- Cools three semiconductors of a mains power supply, each held by an M3 screw at z 17.
- Datum, mm: x 0 is the face they sit on, with the devices toward −x; y 0 is mid-length, along the air; z 0 is the circuit board's top.
- Devices: 9 W at y 12 (22 wide), 4.5 W at y −5.5, 2 W at y −17.5 (both 10.2 wide). Tops at z 20.4.
- The board has holes for 2 mm solder pins at x 2.5, y ±19.5.
- Air: 2.7 l/s through the case, 40 °C at its inlet. Aim for about 105 °C at the pins.
- Room: insulating film at x 12.3 and z 31; a choke at x −9.5; another live part at y −26.5.
- It sits at up to 340 V.
- 300,000 needed each year.

15.5 W has to leave through a space 12 mm deep behind the devices, so fins must run along the air. An extrusion does that with one section: 6063-T6, sawn to 47 mm, then drilled and tapped.

A 5 mm plate spreads the heat and gives the M3 threads their length. Nine fins, 1 mm thick and 6.5 mm deep, stand behind it. Their pitch is 3.2 mm except at z 17, where a wider gap lets the screw holes come out between two fins. Three more fins reach over the devices, from 1.9 mm above their tops, and stay 3 mm from the choke.

This gives 102 cm², or 0.15 W/cm². I expect about 105 °C, which has to be tested. The top at z 29.7 is 1.3 mm under the film, and the fins end 0.8 mm from the side film. Two 2 mm holes in the plate's foot take the solder pins.

CAD program (FreeCAD, mm):

```python
"""Boost heat sink."""

import FreeCAD as App
import Part
from FreeCAD import Vector

M3 = 3
SINK_X, SINK_PLATE, SINK_W, SINK_FIN, SINK_PITCH = 18, 5, 11.5, 1, 3.2
SINKS = {"Boost heat sink": (119.5, 47), "Half-bridge heat sink": (81, 24)}  # middle and length along y
SINK_SCREW_Z = 17
SINK_PIN = 2
SINK_PIN_IN = 5
SINK_PIN_END = 4
SINK_FINS = [SINK_SCREW_Z + s * (2.6 + k * SINK_PITCH) for s, n in ((-1, 5), (1, 4)) for k in range(n)]  # below and above the screws
TO220_LEADS = [(-3.6, 2.54), (-7.5, 0), (-3.6, -2.54)]  # pins 1 to 3, with the back toward +x
ON_BOARD = {
    "Bridge rectifier": (1.2, [(-3.9, y) for y in (7.62, 2.54, -2.54, -7.62)], [(SINK_X, 131.5)]),
    "Boost diode": (0.8, TO220_LEADS[::2], [(SINK_X, 102)]),
    "Boost MOSFET": (0.8, TO220_LEADS, [(SINK_X, 114)]),
    "MOSFET": (0.8, TO220_LEADS, [(SINK_X, 87), (SINK_X, 75)]),
    "Solder pin": (SINK_PIN, [(0, 0)], [(SINK_X + SINK_PLATE / 2, y + s * (n / 2 - SINK_PIN_END)) for y, n in SINKS.values() for s in (-1, 1)]),
}
DEVICES = [y for name in ("Bridge rectifier", "Boost diode", "Boost MOSFET", "MOSFET") for _, y in ON_BOARD[name][2]]


def sink_body(length):
    plate = Part.makeBox(SINK_PLATE, length, SINK_FINS[-1] + SINK_FIN / 2, Vector(0, -length / 2, 0))
    fins = [Part.makeBox(SINK_W, length, SINK_FIN, Vector(0, -length / 2, z - SINK_FIN / 2)) for z in SINK_FINS]
    fins += [
        Part.makeBox(SINK_W - SINK_PLATE, length, SINK_FIN, Vector(SINK_PLATE - SINK_W, -length / 2, z - SINK_FIN / 2))
        for z in SINK_FINS[-3:]  # over the semiconductors, in the open air stream
    ]
    body = plate.multiFuse(fins).removeSplitter()
    along_y = [e for e in body.Edges if abs(e.tangentAt(e.FirstParameter).y) > 0.99]
    return body.makeFillet(0.4, along_y)


def sink_holes(name):
    """Where along the sink its screws and its solder pins sit."""
    middle, length = SINKS[name]
    return [[y - middle for y in ys if abs(y - middle) < length / 2] for ys in (DEVICES, [y for _, y in ON_BOARD["Solder pin"][2]])]


name = "Boost heat sink"

screws, pins = sink_holes(name)
screw_holes = [Part.makeCylinder(M3 / 2, SINK_W, Vector(0, y, SINK_SCREW_Z), Vector(1, 0, 0)) for y in screws]
pin_holes = [Part.makeCylinder(SINK_PIN / 2, SINK_PIN_IN + 1, Vector(SINK_PLATE / 2, y, 0)) for y in pins]

result = sink_body(SINKS[name][1])
for hole in screw_holes + pin_holes:
    result = result.cut(hole)

Part.show(result)
```
